We need a cover for the service opening in the top of an outdoor inspection robot. Dealers take it off with a hex key to reach the plugs beneath.

Datum is the middle of the opening, on the top face of the metal frame that supports the cover.
- Frame window: 160 × 136 mm, corners 24.
- M5 nuts under the frame at (±82, ±70); nothing stands above its top.
- The plastic deck around it is 3.05 mm thick and lies on the frame. Its opening is 185 × 161 mm, corners 12.5.

The top should lie level with the deck, so that nothing catches. Rain may get past: the plugs and the plate under them are sealed. Expect hands leaning on it, sun and frequent removal. 80 a year.

The cover has to fill a recess 3.05 mm deep and span a window of 160 × 136 mm, without sealing it. A flat plate does all of that, so I cut it by laser from 3 mm 5052 aluminium and paint it. It ends 0.05 mm below the deck. No fold or rim is needed, and no tool.

The outline is 184 × 160 mm with 12 mm corners. That leaves 0.5 mm all round to the deck's opening, enough to lift it out without rubbing, and gives it a 12 mm land on the frame on every side.

Four 5.5 mm holes at (±82, ±70) meet the frame's nuts. They lie 10 mm in from the edges, over the land, so the screws clamp metal on metal and don't bend the plate. Plain holes suit button heads, which stand a little proud; countersinks for M5 would take nearly the whole 3 mm.

The part in CadQuery (millimetres):

```python
"""Hatch."""

import cadquery as cq

WALL_T = 3
HATCH = (184, 160, 12)
HATCH_SCREWS = [(x, y) for x in (-82, 82) for y in (-70, 70)]
CLEAR = {3: 3.4, 4: 4.5, 5: 5.5, 6: 6.6, 8: 9}


def make_hatch():
    w, h, r = HATCH
    return (
        cq.Workplane("XY")
        .rect(w, h)
        .extrude(WALL_T)
        .edges("|Z")
        .fillet(r)
        .cut(
            cq.Workplane("XY")
            .pushPoints(HATCH_SCREWS)
            .circle(CLEAR[5] / 2)
            .extrude(WALL_T)
        )
    )


result = make_hatch()
```
